This is the shaft through a sweeper's main brush, 200 a year. Positions are from the brush's mid-length, with the drive on the plus side.

The brush is bought as half shells with a 16 mm square bore, filling ±240. M5 screws clamp them from opposite sides at ±20 and ±220. Two 15 × 32 × 9 ball bearings have their inner faces at ±264.5, and their inner rings measure 20.4 over the shoulder. A toothed pulley, 15 bore with a 5 mm keyway, runs from 273.5 to 294. A washer and an M6 screw clamp it against the bearing.

Peak torque is 4.3 N·m, belt pull 113 N, and the brush presses on the floor with about 30 N. The shaft goes in endways through a 23 mm hole, and it stays in the machine when the brush is changed. Expect grit and some damp.

The half shells decide the section. A 16 mm square bar drives them directly and passes the 23 mm hole with its 22.6 mm diagonal. I take C45 square bar, turn only the ends and zinc-plate it. Under 30 N the 538 span sags less than 0.1 mm.

Beside each bearing the corners are turned to 20, which leaves four shoulders just inside the ring's 20.4. The bearing seats are 15.01, for a tight inner ring. They and the ends beyond them are masked from the zinc, and greased against the damp: 8 µm of zinc would make the seats 15.026, and take up most of the bearing's play, and would make the ends 14.996, too tight for bearing and pulley to slide over freely. Beyond the seats the diameter drops to 14.98, so the pulley slides on by hand. The full seat ends at 273 and its taper at 273.5, where the pulley starts: with the 15.01 kept to 274 and tapered off by 274.5, a bore of 15.00 would stick 0.7 short of the bearing. The inner ring still has 8.5 of its 9 mm on the full seat.

The drive end stops at 293, 1 mm inside the pulley's face, so the washer clamps the pulley and not the shaft. It has an M6 thread 13 deep and a closed seat for a 5 × 14 key. The key carries 4.3 N·m / 7.5 mm = 570 N.

Four M5 threads go right through the square. Each takes a screw from both sides, so one hole serves two half shells.

The model, in build123d:

```python
"""Roller shaft."""

import math
from build123d import *

def tan(a):
    return math.tan(math.radians(a))


def rounded(points, radius=0):
    with BuildSketch() as shape:
        Polygon(*points, align=None)
        if radius:
            fillet(shape.vertices(), radius)
    return shape.sketch


def along(at, way, across=None):
    """The place of a screw or shaft at a point, its +z pointing that way."""
    return Plane(origin=at, x_dir=across, z_dir=way).location


def bore(places, diameter, depth, start=0):
    """Plain holes that go in against +z of each place, as solids to cut with."""
    return [place * Pos(0, 0, start) * Cylinder(diameter / 2, depth + start, align=TOP, mode=Mode.PRIVATE) for place in places]


TOP = (Align.CENTER, Align.CENTER, Align.MAX)
SIDES = (1, -1)
UP = (0, 0, 1)
PLATE = 3
THICK = 4
TUNNEL_X = 251


def turned(points):
    """A solid of revolution about z from its half section."""
    with BuildPart() as part:
        revolve(Plane.XZ * rounded(points), Axis.Z)
    return part.part


ROLLER_L = 480
SQUARE, JOURNAL, COLLAR = 16, 15, 20
FELT = 6
ROLLER_ARM_X = TUNNEL_X + PLATE + FELT + 0.5
BEARING_X = ROLLER_ARM_X + THICK
TIGHT, FREE = 0.01, 0.02  # on the diameter: a bearing's seat m5, and what slides into a hub
BEARINGS = {6001: (12, 17.1, 28, 8), 6002: (15, 20.4, 32, 9)}  # bore, over the inner ring, outside, width
CAP_L = 11
PULLEY_X, PULLEY_L, PULLEY_HUB_L, PULLEY_FLANGE = BEARING_X + 3, 28, 8, 1.5  # the motor's pulley, whose flanges guide the belt
PULLEY_FACE, BELT_X = PULLEY_L - PULLEY_HUB_L - 2 * PULLEY_FLANGE, PULLEY_X + (PULLEY_HUB_L + PULLEY_L) / 2
PULLEY_SEAT, PULLEY_END, SHAFT_THREAD = BEARING_X + BEARINGS[6002][3], BELT_X + PULLEY_FACE / 2, 13  # the roller's pulley is clamped against the bearing's inner ring
ROLLER_KEY, ROLLER_KEY_X = (5, 14, 3), PULLEY_SEAT + 10  # DIN 6885: width, length, depth of its seat
ROLLER_SHELLS = [s * ROLLER_L / 4 for s in SIDES]
SHELL_SCREWS = [s * 100 for s in SIDES]
ROLLER_PINS = [shell + screw for shell in ROLLER_SHELLS for screw in SHELL_SCREWS]
SHAFT_ENDS = (-BEARING_X - CAP_L, PULLEY_END - 1)
PITCHES = {3: 0.5, 4: 0.7, 5: 0.8, 6: 1, 8: 1.25}


def tapped(places, size, depth):
    """Blind threads, with the drill's run-out below them."""
    core, floor = (size - PITCHES[size]) / 2, depth + 3 * PITCHES[size]
    hole = turned([(0, 0), (size / 2, 0), (size / 2, -depth), (core, -depth), (core, -floor), (0, -floor - core * tan(31))])
    return [place * hole for place in places]


def key_seat(key, radius):
    """A closed keyway in a shaft along z, on its +x side."""
    width, length, depth = key
    with BuildPart() as seat:
        with BuildSketch(Plane.YZ.offset(radius - depth)):
            SlotOverall(length, width, rotation=90)
        extrude(amount=width)
    return seat.part


def journal_section(side):
    """One end of the roller's shaft, from its face to the square."""
    end, seat, r = SHAFT_ENDS[side > 0], (JOURNAL + TIGHT) / 2, (JOURNAL - FREE) / 2
    step = side * (BEARING_X + BEARINGS[6002][3] - 0.5)  # the seat tapers off inside the bearing, so that the pulley slides home
    return [(r - 0.5, end), (r, end - side * 0.5), (r, step + side * 0.5), (seat, step), (seat, side * BEARING_X), (COLLAR / 2, side * BEARING_X), (COLLAR / 2, side * ROLLER_L / 2)]


(low, high), r, core = SHAFT_ENDS, JOURNAL / 2, ROLLER_L / 2
with BuildPart() as shaft:
    with BuildSketch(Plane.XY.offset(low)):
        Rectangle(SQUARE, SQUARE)
    extrude(amount=high - low)
    add(turned([(0, low), *journal_section(-1), (SQUARE, -core), (SQUARE, core), *journal_section(1)[::-1], (0, high)]), mode=Mode.INTERSECT)
    add(Pos(0, 0, ROLLER_KEY_X) * key_seat(ROLLER_KEY, r), mode=Mode.SUBTRACT)
    add(bore([along((SQUARE / 2, 0, z), (1, 0, 0)) for z in ROLLER_PINS], 5, SQUARE), mode=Mode.SUBTRACT)
    add(tapped([along((0, 0, high), UP)], 6, SHAFT_THREAD), mode=Mode.SUBTRACT)

result = shaft.part
```
